- Three leads run down inside a bridge's hollow right leg and through the deck. This part hides them and keeps hands and work off them.
- Datum: the leg's outer front corner on the deck; x inward, y back, z up.
- The leg's front face is at y 0 and 20 mm wide. M3 nuts sit behind it at x 10, z 23 and z 64.
- The leg's rear flange also ends at x 20, its outer face at y 66.
- The leads pass a rubber grommet at x 17, y 34. It is 25 mm across and stands 3 mm above the deck.
- They enter the leg from the inner side, above z 82.
- No load but a hand's knock; wiped with alcohol.
- Must come off with the bridge in place, its fastenings reached from the front. 400 a year.

The grommet decides the shape. It reaches to x 29.5, past the 20 mm leg, so a flat lid on the leg would not close over it. The cover is a channel that boxes the leg out to x 32 and clears the grommet by 1.6 mm.

Its front flange laps over the leg's face and takes two M3 screws, both reached from the front. The short rear flange needs no screw: it fills the line of the leg's own rear flange and ends 0.5 mm from it.

It stands from z 4 to z 80. The lower edge passes 1 mm over the grommet's rim, and the open top lets the leads in.

With nothing to carry, 0.91 mm sheet is enough. Stainless 304 needs no paint against alcohol. It is laser cut, folded twice and tumbled.

The model, in build123d:

```python
"""Cable cover. The origin lies 130 mm above the datum, and x runs outward, so the cover lies at negative x and z."""

from math import hypot
from build123d import *

THIN = 0.91
FRAME = 1.52
CLEAR = {3: 3.4, 4: 4.5, 5: 5.5}  # ISO 273, medium
BASE_W = 520
HALF = BASE_W / 2
BRIDGE_D = 68
LEG_W = 20
POST_PLAY = 0.4
POST_REAR = BRIDGE_D - FRAME - POST_PLAY
COVER_X, COVER_TOP, COVER_LOW, COVER_SCREWS = 228, -50, -126, (-66, -107)


def level(z):
    return Plane.XY.offset(z)


def front(y):
    """Sketch plane (x, z) that faces the viewer."""
    return Plane.XZ.offset(-y)


def outline(*corners):
    """A polygon of corners (u, v) or (u, v, radius)."""
    with BuildSketch() as shape:
        Polygon(*[c[:2] for c in corners], align=None)
        for u, v, radius in (c for c in corners if len(c) > 2):
            fillet(min(shape.vertices(), key=lambda p: hypot(p.X - u, p.Y - v)), radius)
    return shape.sketch


def circles(d, places=((0, 0),)):
    with BuildSketch() as shape:
        with Locations(*places):
            Circle(d / 2)
    return shape.sketch


def folded(t, *path):
    """Section of a bent sheet: the path is one face, and the metal lies to its left."""
    points = [Vector(p) for p in path]
    ways = [(b - a).normalized() for a, b in zip(points, points[1:])]
    near, far = [], []
    for point, before, after in zip(points, ways[:1] + ways, ways + ways[-1:]):
        across = point + Vector(0, 0, 1).cross(before + after) * (t / (1 + before.dot(after)))
        turn = before.cross(after).Z
        radii = ((), ()) if abs(turn) < 1e-9 else ((2 * t,), (t,)) if turn > 0 else ((t,), (2 * t,))
        near.append((point.X, point.Y, *radii[0]))
        far.append((across.X, across.Y, *radii[1]))
    return outline(*near, *far[::-1])


inner = COVER_X - HALF
with BuildPart() as cover:
    extrude(level(COVER_LOW) * folded(THIN, (-LEG_W - 0.5, POST_REAR), (inner, POST_REAR), (inner, -THIN), (0, -THIN)), COVER_TOP - COVER_LOW)
    extrude(front(0) * circles(CLEAR[3], [(-LEG_W / 2, z) for z in COVER_SCREWS]), THIN, mode=Mode.SUBTRACT)

result = cover.part
```
